Design the plate between a lifting ram and the load pad of a driverless carrier.

- Datum: the ram's axis.
- Below: the ram, 60 diameter with a 32 bore, whose 1 mm chamfer leaves a top face 58 across, and four M6 threads on a 46 circle, at 45° to the pad's sides.
- Above: a flat pad, 115 × 120 × 6, that must lie flush. Its four M6 screws come from above at x ±43, y ±45.
- Round its edge: two finger guards of 1.5 mm sheet, folded with an inside radius of 3, that hang from this plate.
- Everything passes through a deck opening of 121 × 126 without touching.
- Load: 4.9 kN, which may bear on one edge of the pad only.
- Quantity: 600 a year. Indoors; scuffed, but not wet.

The hard case is the load at the pad's edge. The farther edge is 60 from the axis and the ram's face ends at 29, so 4.9 kN × 31 mm = 152 N m bends the plate. At 10 mm thick and 107 wide it has 1,783 mm³: 85 MPa in S235, without counting the pad.

It is laser-cut to 107 × 112. With the guards round it, the whole measures 110 × 115 and keeps 5.5 mm from the deck on every side. The pad overlaps the guards by 2.5 mm. Its corners have a 3 mm radius, so the folded guards lie close for welding.

The four ram screws are countersunk from above, which lets the pad lie flat over them. The pad's four screws go into threads in the plate, so a worn pad comes off without disturbing the ram.

The model, in CadQuery:

```python
"""Ram head."""

import cadquery as cq

CLEAR = {3: 3.4, 4: 4.5, 5: 5.5, 6: 6.6, 8: 9, 10: 11}  # clearance holes
SINK = 2.24  # ISO 10642: countersink over thread diameter
PAD_SCREWS = (86, 90)
HEAD_W = 107
HEAD_L = 112
HEAD_T = 10
HEAD_R = 3
RAM_PCD = 46


plate = (
    cq.Workplane("XY")
    .box(HEAD_W, HEAD_L, HEAD_T, centered=(True, True, False))
    .edges("|Z")
    .fillet(HEAD_R)
    .faces(">Z")
    .workplane(origin=(0, 0, HEAD_T))
    .rarray(*PAD_SCREWS, 2, 2)
    .hole(6)
    .faces(">Z")
    .workplane(origin=(0, 0, HEAD_T))
    .polarArray(RAM_PCD / 2, 45, 360, 4)
    .cskHole(CLEAR[6], 6 * SINK, 90)
)

result = plate
```
